This is one sheet of a servo motor's stator. Each motor takes 406 identical sheets bonded in a stack, about 1,015,000 a year.

The rotor is 87 mm over its band, has eight poles and needs 1 mm of air all round. The flux alternates at up to 233 Hz. Twelve coils are wound directly on the sheets' teeth by a needle 3.8 mm wide that enters from the bore. Each coil fills the space from 49.5 to 74 mm from the axis.

Outside is an aluminium housing with a 168.00 mm bore, heated to 180 °C to receive the stack. It must still grip at 110 °C. Plastic caps sit on both ends of every tooth, each with a 2.8 mm peg 78.5 mm from the axis on the tooth's centre line.

A million sheets a year call for a progressive die. I keep the sheet a whole ring: one die station cuts bore and outside together, so they are concentric, and no teeth have to be joined.

The material is 0.5 mm M400-50A, coated with bonding varnish. The bore is 89 mm, for the 1 mm air gap. Teeth are 13 mm wide with parallel sides. With eight poles, the fluxes of neighbouring teeth are 120° apart, so the yoke behind a slot peaks at 0.58 of a tooth's flux. At the teeth's density that needs 7.5 mm; it has 7.4 mm behind the slots, so it runs about as dense as the teeth, with nothing to spare.

The slot mouth is 4.5 mm, just enough for the needle, and the tips beside it hold the slot insulation. The outside is 168.25 mm. At 110 °C the aluminium has outgrown the steel by 0.17 mm, and 0.08 mm of shrink remains. Twelve 3 mm holes at 78.5 mm take the stacking pins first and the caps' pegs later.

The model, in build123d:

```python
"""Lamination."""

import math
from build123d import *

SHEET = 0.5
STATOR_D, STATOR_BORE = 168, 89
STATOR_SHRINK = 0.25  # into the housing at 180 C; at 110 C 0.08 is left, which holds 2000 N m, and the grip lasts to 150 C
TEETH = 12
TOOTH_ANGLE = 360 / TEETH
TOOTH_W, TOOTH_NECK, TOOTH_ROOT = 13, 48, 74.5  # width, and its ends from the axis
TIP_R, SLOT_MOUTH, SLOT_CORNER, SLOT_APEX = 46.5, 4.5, 0.5, 12
PEG_R, PEG_HOLE = 78.5, 3


def swung(point, angle):
    """A corner (x, y) or (x, y, radius), turned about the axis."""
    x, y, _ = Vector(*point[:2]).rotate(Axis.Z, angle)
    return (round(x, 6), round(y, 6), *point[2:])


def outline(corners):
    """A sketch from corners (x, y) or (x, y, radius)."""
    area = sum(a[0] * b[1] - a[1] * b[0] for a, b in zip(corners, [*corners[1:], corners[0]]))
    with BuildSketch() as sketch:
        Polygon(*[c[:2] for c in corners[:: 1 if area > 0 else -1]], align=None)
        for x, y, radius in (c for c in corners if len(c) > 2):
            fillet(sketch.vertices().sort_by_distance((x, y, 0))[0], radius)
    return sketch.sketch


def slot_corners():
    """One slot, about +x; its mouth reaches into the bore."""
    half = TOOTH_ANGLE / 2
    side = [(STATOR_BORE / 2 - 2, SLOT_MOUTH / 2), (TIP_R, SLOT_MOUTH / 2, 0.3),
            swung((TOOTH_NECK, -TOOTH_W / 2, 0.3), half), swung((TOOTH_ROOT, -TOOTH_W / 2, SLOT_CORNER), half)]
    return [(x, -y, *r) for x, y, *r in side] + [(TOOTH_ROOT / math.cos(math.radians(half)), 0, SLOT_APEX)] + side[::-1]


with BuildPart() as lamination:
    with BuildSketch():
        Circle((STATOR_D + STATOR_SHRINK) / 2)
        Circle(STATOR_BORE / 2, mode=Mode.SUBTRACT)
        with PolarLocations(0, TEETH, TOOTH_ANGLE / 2):
            add(outline(slot_corners()), mode=Mode.SUBTRACT)
        with PolarLocations(PEG_R, TEETH):
            Circle(PEG_HOLE / 2, mode=Mode.SUBTRACT)  # for the stacking pins, and later the caps' pegs
    extrude(amount=SHEET)

result = lamination.part
```
